In a hand-operated 3 t chain hoist, this sheave pulls in one fall of 9 x 27 short-link chain, with links of 45 x 30 mm. It carries 29.4 kN in use, 36.8 kN at proof without permanent set and 117.6 kN without breaking, and may ask no more than about 1,010 N m of the gearing at rated load. Measured from the chain's plane, K40x45x13 needle cages lie at 20.7 to 33.7 mm on both sides behind race flanges at 20.3 mm, and a 32 mm wide gear, held by a 38 mm DIN 471 circlip at 62.2 mm, starts at 34.7 mm on one side, a brake hub at 34.5 mm on the other; a 25.94 mm shaft turns inside, guide rollers leave a radius of 44 mm, a 9 mm wide stripper reaches in to a radius of 20.5 mm, and 6,000 greased sheaves a year go outdoors.

The torque limit sets the number of pockets. Four take in 4 × 54 = 216 mm a turn, so the load acts at 34.4 mm and needs 29.4 kN × 34.4 mm = 1,010 N m. A fifth would need 1,260.

Flat links lie in the pockets with 0.2 mm under them. The pocket ends are steepest at the foot, where the link bears, and flare above so that it can swing in and out. Upright links run in an 11 mm groove. Its 37 mm root clears them and the stripper, and its mouth opens to 20 mm to right a link that arrives askew.

The gear sits on eight round-bottomed flutes. Their 34.5 mm core over the 26 mm bore is the weakest section: 1,010 N m / 5,460 mm³ = 185 MPa in shear. Four times the load gives 740 MPa, which needs a test.

At 6,000 a year a die pays, so the pockets are drop forged. The 16MnCr5 is carburised against chain wear, and the journals are ground as raceways.

The model, in build123d:

```python
"""Load sheave."""

import math
from build123d import *

WIRE, PITCH, LINK_W, POCKETS = 9, 27, 30, 4
CHORDS = (PITCH + WIRE, PITCH - WIRE - 0.1)  # between the joints of a flat link, and of an upright one
HALF_POCKET = math.atan2(math.sin(math.pi / POCKETS), CHORDS[1] / CHORDS[0] + math.cos(math.pi / POCKETS))
PITCH_R = CHORDS[0] / 2 / math.sin(HALF_POCKET)
SHEAVE_D, SHEAVE_HALF, GROOVE_D, GROOVE_W, POCKET_FLARES = 84, 20, 37, 11, [(3, 50), (14, 60)]
MOUTH_D, MOUTH_W = 74, 20  # the groove opens out, and rights a link that arrives askew
JOURNAL_D = 40
SHAFT_D = 26
RACE_END = 34
JOURNAL_UNDER = 0.01
SPLINE_D, FLUTE_D, FLUTE_R, FLUTES = 39.4, 8, 21.25, 8
LOAD_GEAR_W = 32
CLIP_DEPTH = 4.5
HUB_Z = RACE_END + 0.5
LOAD_GEAR_Z = -RACE_END - 0.7
SHEAVE_END = LOAD_GEAR_Z - LOAD_GEAR_W
CLIP_Z = SHEAVE_END + CLIP_DEPTH


def outline(corners):
    """A polygon of corners (x, y) or (x, y, radius)."""
    points, edges, ends = [Vector(c[:2]) for c in corners], [], []
    for corner, before, at, after in zip(corners, points[-1:] + points, points, points[1:] + points):
        a, b, radius = (before - at).normalized(), (after - at).normalized(), sum(corner[2:])
        cut = radius / math.tan(math.radians(a.get_angle(b) / 2))
        ends.append((at + a * cut, at + b * cut))
        if radius:
            edges.append(Edge.make_tangent_arc(at + a * cut, -a, at + b * cut))
    edges += [Edge.make_line(a[1], b[0]) for a, b in zip(ends, ends[1:] + ends) if (a[1] - b[0]).length > 1e-6]
    face = Face(Wire(edges))
    return face if face.normal_at().Z > 0 else -face


def turned(profile, bore=0):
    """A round piece from its outside, as (diameter, z) or (diameter, z, corner radius) in order."""
    with BuildPart() as p:
        with BuildSketch(Plane.XZ):
            add(outline([(bore / 2, profile[0][1]), *((d / 2, *rest) for d, *rest in profile), (bore / 2, profile[-1][1])]))
        revolve(axis=Axis.Z)
    return p.part


CLIP_D, CLIP_GROOVE, CLIP_T = 38, 36, 1.75  # DIN 471
SHEAVE_JOURNAL = JOURNAL_D - JOURNAL_UNDER
SHEAVE_FLANGE = [(GROOVE_D, GROOVE_W / 2), (MOUTH_D, GROOVE_W / 2), (SHEAVE_D, MOUTH_W / 2), (SHEAVE_D, SHEAVE_HALF), (SHEAVE_JOURNAL, SHEAVE_HALF)]
SHEAVE = [(CLIP_D - 1, SHEAVE_END), (CLIP_D, SHEAVE_END + 0.5), (CLIP_D, CLIP_Z - CLIP_T - 0.1), (CLIP_GROOVE, CLIP_Z - CLIP_T - 0.1),
          (CLIP_GROOVE, CLIP_Z), (SPLINE_D, CLIP_Z), (SPLINE_D, LOAD_GEAR_Z), (SHEAVE_JOURNAL, LOAD_GEAR_Z),
          *((d, -z) for d, z in SHEAVE_FLANGE[::-1]), *SHEAVE_FLANGE, (SHEAVE_JOURNAL, HUB_Z - 0.8), (JOURNAL_D - 1, HUB_Z - 0.3)]


def pockets():
    """The beds of the flat links; their ends are steep where the link bears, and flare above, so that it can swing in and out."""
    floor, length, height = PITCH_R * math.cos(HALF_POCKET) - WIRE / 2 - 0.2, CHORDS[0] + 4.9, 0
    with BuildPart() as p:
        for rise, flare in [(0, 0), *POCKET_FLARES]:
            height, length = height + rise, length + 2 * rise * math.tan(math.radians(flare))
            with BuildSketch(Plane.YZ.offset(floor + height)):
                SlotOverall(length, LINK_W + 1 + height / 4)
        loft(ruled=True)
    return [p.part.rotate(Axis.Z, 360 * (k + 0.5) / POCKETS) for k in range(POCKETS)]


with BuildPart() as p:
    add(turned(SHEAVE, SHAFT_D))
    add(pockets(), mode=Mode.SUBTRACT)
    with BuildSketch(Plane.XY.offset(LOAD_GEAR_Z)):
        with PolarLocations(FLUTE_R, FLUTES):
            Circle(FLUTE_D / 2)
    extrude(amount=-LOAD_GEAR_W, mode=Mode.SUBTRACT)

result = p.part
```
